When a robot's parcel tray is fully tipped, its two arms swing against a rubber-covered cross piece. This is the core of that cross piece; it also ties the two hinge supports together.

- Supports: parallel sheets with their inner faces 70 mm apart. One M4 screw comes through each, both on the same axis.
- Rubber sleeve: 13 mm outside diameter, 68 mm long, cut to grip this part. Leave it at least 2 mm of wall.
- Arms: each 4 mm thick, meeting the sleeve 15 mm from either support.
- Load: 323 N from each arm, at the motor's limit, square to the axis.
- The length sets the supports' distance, so the ends must be square.
- 3,000 a year, dry and indoors.

A plain round bar does both jobs: 6061-T6, 8 mm in diameter, faced to 70 mm and tapped M4 at each end. It needs no turning on its outside.

The arms press 15 mm from the ends, so the bending moment between them is 323 × 15 = 4.8 Nm. An 8 mm bar has a section modulus of 50 mm³, which gives 96 MPa. A 6 mm bar would see 228 MPa, close to this alloy's yield, and would leave only 1 mm of wall round an M4 thread. At 8 mm that wall is 2 mm.

The threads are 10 mm deep. The drill's tip ends 14 mm in, 1 mm short of the arms' middle, so the most loaded stretch is solid.

Under the 13 mm sleeve 2.5 mm is left for the rubber, above the 2 mm asked. The faced ends bear flat on both supports and hold them apart when the screws are tightened.

CAD program (FreeCAD, mm):

```python
"""Stop rod."""

import FreeCAD as App
import Part
from FreeCAD import Vector

FRAME_T = 3
FRAME_FRONT = -128
FRAME_REAR = -52
STOP_ROD_D = 8
FRAME_INSIDE = FRAME_REAR - FRAME_FRONT - 2 * FRAME_T

PITCH = {3: 0.5, 4: 0.7, 5: 0.8, 6: 1.0}


def tapped(d, depth):
    """A blind tapped hole from z = 0 down; the tap drill goes 3 further."""
    core = (d - PITCH[d]) / 2
    thread = Part.makeCylinder(d / 2, depth, Vector(0, 0, -depth))
    drill = Part.makeCylinder(core, 3, Vector(0, 0, -depth - 3))
    tip = Part.makeCone(0, core, 0.6 * core, Vector(0, 0, -depth - 3 - 0.6 * core))
    return thread.multiFuse([drill, tip]).removeSplitter()


rod = Part.makeCylinder(STOP_ROD_D / 2, FRAME_INSIDE, Vector(0, 0, -FRAME_INSIDE / 2))
hole = tapped(4, 10).translated(Vector(0, 0, FRAME_INSIDE / 2))
for turn in (0, 180):
    rod = rod.cut(hole.rotated(Vector(0, 0, 0), Vector(1, 0, 0), turn))

result = rod
Part.show(result)
```
